Fifteen a year, all alike please: the floors on which columns of bricks stand, five to a tray. Each falls 15° toward the rear.

Take the floor's middle as datum, x across and y down the slope. The floor lies on two upright side plates, 3 mm thick, with outer faces 205 mm apart. Each has a tab 60 mm long and 3 mm high at y = 0, which must not stand above the floor. The next floor's step begins 100 mm behind the middle, and this floor's own step 100 mm before it.

Screws in the tray's base must be driven vertically after the tray is put together. Their lines pass the floor at (−85, 45), (0, 45) and (85, 45), with heads of 7.6 mm, and at (59.6, −23) and (59.6, 1.6), with heads of 5.5 mm.

A column has a 190 × 190 mm base and weighs up to 8 kg; double that for bumps.

I cut the floor by laser from 3 mm plywood, 205 × 200 mm, so it fills the space between the steps and takes a 190 mm brick with 10 mm to spare. The tabs enter two notches, 3 × 60.2 mm, in its side edges. With the board as thick as the tabs are high, the top stays flush.

The screws go in through five holes of 10 mm. Seen vertically through a board that leans by 15°, such a hole is open for 10 × cos 15° − 3 × sin 15° = 8.9 mm, which passes the 7.6 mm head. Every floor gets all five holes, though not every bin needs them, so that any floor fits any bin.

A doubled column load of 157 N across the 202 mm between the side plates gives 4.0 N m. With one hole in the section that is about 14 MPa, which plywood bears along the grain of its faces; across it, a board of three thin plies may break. So the face grain must run along x, from side plate to side plate, and the floors are laid out that way on the sheet.

The part in build123d (millimetres):

```python
"""Bin floor."""

from functools import cache
from math import cos, pi, radians, sin, tan
from build123d import *

Z = Vector(0, 0, 1)
LEAN = 15
SLOPE = tan(radians(LEAN))
BIN_W, BIN_L, BINS = 205, 200, 5
BIN_RISE = BIN_L * SLOPE
BIN_T = 3
CHEEK_T = 3
TENON = 60
BIN_APEX = (786, 664)  # y, z of the first tooth
RAIL_X = 85
BIN_PITCH = BIN_L / cos(radians(LEAN))
SLIDER_Y = [1340 + k * 2 * BIN_PITCH for k in (-1, 0, 1)]
ACCESS_D = 10  # holes in the bin floors, over the screws in the base
BELT_X = 42
TEETH = 28
BELT_PITCH = 5
BELT_T = 1.7
PULLEY_R = TEETH * BELT_PITCH / (2 * pi) - 0.57
CLAMP_Y = 1700
CLAMP_SCREWS = [(-5, -12), (-5, 12)]
STRAND_X = BELT_X + PULLEY_R + BELT_T / 2


def facing(at, z, x=None):
    """A place whose z points the given way."""
    return (Plane(at, z_dir=z) if x is None else Plane(at, x_dir=x, z_dir=z)).location


def drill(holes):
    """Takes the holes out of the piece that is being built."""
    cutters = []
    for h in holes:
        r, above = max(h.d, h.sink) / 2, h.d / 4
        side = [(0, -above), (r, -above)] + ([(r, 0), (h.d / 2, r - h.d / 2)] if h.sink else [])
        if h.thread and h.thread < h.depth:
            side += [(h.d / 2, h.thread), (h.core / 2, h.thread), (h.core / 2, h.depth)]
        else:
            side += [(h.d / 2, h.depth)]
        side += [(0, h.depth + 0.3 * h.core * h.blind)]
        cutters.append(facing(h.at, h.along) * Solid.revolve(Face(Wire.make_polygon([(r, 0, z) for r, z in side])), 360, Axis.Z))
    add(cutters, mode=Mode.SUBTRACT)


def plate(sketch, thick, holes=()):
    """A flat piece with its holes."""
    with BuildPart() as piece:
        extrude(sketch, thick, dir=Z)
        if holes:
            drill(holes)
    return piece.part


def cut_circles(points, d):
    with Locations(*points):
        Circle(d / 2, mode=Mode.SUBTRACT)


def tooth(k, u, v):
    """(y, z) of a point u down the floor of bin k and v above it."""
    u, v, a = u + k * BIN_L, v + k * BIN_RISE, radians(LEAN)
    return (BIN_APEX[0] + u * cos(a) + v * sin(a), BIN_APEX[1] - u * sin(a) + v * cos(a))


@cache
def make_bin_floor():
    """All are alike; through the last one's holes a driver reaches the screws of two sliders, the tail and the belt clamp."""
    middle = tooth(BINS - 1, BIN_L / 2, -BIN_T / 2)[0]
    below = [(k * RAIL_X, SLIDER_Y[-1]) for k in (-1, 0, 1)] + [(STRAND_X + u, CLAMP_Y + v) for u, v in CLAMP_SCREWS]
    with BuildSketch() as sketch:
        Rectangle(BIN_W, BIN_L)
        with Locations(*[(s * (BIN_W - CHEEK_T) / 2, 0) for s in (-1, 1)]):
            Rectangle(CHEEK_T, TENON + 0.2, mode=Mode.SUBTRACT)
        cut_circles([(x, (y - middle) / cos(radians(LEAN))) for x, y in below], ACCESS_D)
    return plate(sketch.sketch, BIN_T)


result = make_bin_floor()
```
